- Keeps a plug-in copper contact pressed on its busway tab for years, though the copper runs warm.
- The contact has two leaves, 25 mm wide and 1.5 thick, which grip a tab 6.35 thick. Datum: the contact's foot.
- The leaves run straight and parallel from 36 to 47 mm above the foot. Below that they spread to 18 mm across; above, they flare outward.
- The tab comes in from the flared end. It may be wider than the leaves and run on past the grip, so the way between the leaves and beside them must stay open there.
- Room: a sleeve round the contact leaves 7 mm beside each edge of the leaves. It ends 31 mm above the foot, short of the grip; in line with its inside there are 7 mm outside each leaf at the grip. The earth contact, one of the four, has no sleeve.
- It goes on by hand, from the side, before the contact is mounted.
- Air up to 40 °C, plus the contact's own heat at 200 A. Four per unit, 4,000 a year.

Copper loses some of its spring when it stays warm, so the lasting pressure has to come from steel. The steel carries no useful current; it only squeezes.

I bend one piece of 1.6 mm spring wire into a bow with two arms. No press tool is needed, and the finish is plain blackening. The arms lie along the outside of the leaves, 41.5 mm above the foot, in the middle of the straight grip. They cover 20 of the 25 mm width, so the pressure is spread across the leaf. The shoulder below and the flare above keep them from sliding along it.

The bow itself hangs beside the leaves, toward the foot. Its wire stands 4.8 mm beyond their edge at most, within the 7 mm of room. It crosses from one side to the other 19 mm below the arms, so even a tab wider than the contact can run about 11 mm past the grip before it meets the wire. That length also makes the bow softer, so its force changes less with the tab's thickness. The leaves on the tab measure 9.35 mm across. A wire bent with parallel arms 9.15 mm apart would open by only 0.2 mm and press with about 2 N. So I bend it closed and toed in: free, as the model shows it, it has 6.6 mm between the arms at their bends and 1.4 mm at their tips. Opened onto the leaves, the arms lie parallel and press with about 20 N, at some 1,200 MPa in the bow, which hard-drawn spring wire bears. To put it on, the tips are drawn apart over the leaves' edges, which takes about 12 N by hand. The contact force is still to be measured.

The model, in FreeCAD:

```python
"""Stab spring, in its free shape.

The origin lies 41.5 mm above the contact's foot, midway between the leaves,
at their edge beside the bow. x runs across the leaves' width, z away from the foot.
"""

import math

import FreeCAD as App
import Part
from FreeCAD import Vector

SHEET = 1.5
BUS_T = 6.35
WIRE_D, WIRE_TIP, WIRE_DROP, WIRE_R = 1.6, 20, 19, 4
PINCH, TOE = 0.85, 7.5  # free, each leg stands this much further in than on the tab, and its arm turns in by TOE degrees


def bow_radius(grips):
    return (grips + WIRE_D) / 2 + SHEET - PINCH


grips = BUS_T

r = bow_radius(grips)


def leg(y):
    """Points of one leg, from its tip to the bow. The arm and its bend are turned in about the leg."""
    k = WIRE_R * math.sqrt(0.5)
    corner = Vector(-WIRE_R, y, 0)
    toe = App.Rotation(Vector(0, 0, 1), math.copysign(TOE, -y))
    return [
        corner + toe.multVec(Vector(WIRE_R + WIRE_TIP, 0, 0)),
        corner + toe.multVec(Vector(WIRE_R, 0, 0)),
        corner + toe.multVec(Vector(WIRE_R - k, 0, k - WIRE_R)),
        Vector(-WIRE_R, y, -WIRE_R),
        Vector(-WIRE_R, y, r - WIRE_DROP),
    ]


a, b = leg(-r), leg(r)
path = Part.Wire([
    Part.makeLine(a[0], a[1]),
    Part.Arc(a[1], a[2], a[3]).toShape(),
    Part.makeLine(a[3], a[4]),
    Part.Arc(a[4], Vector(-WIRE_R, 0, -WIRE_DROP), b[4]).toShape(),
    Part.makeLine(b[4], b[3]),
    Part.Arc(b[3], b[2], b[1]).toShape(),
    Part.makeLine(b[1], b[0]),
])
profile = Part.Wire([Part.makeCircle(WIRE_D / 2, a[0], a[0] - a[1])])

result = path.makePipeShell([profile], True, False)
Part.show(result)
```
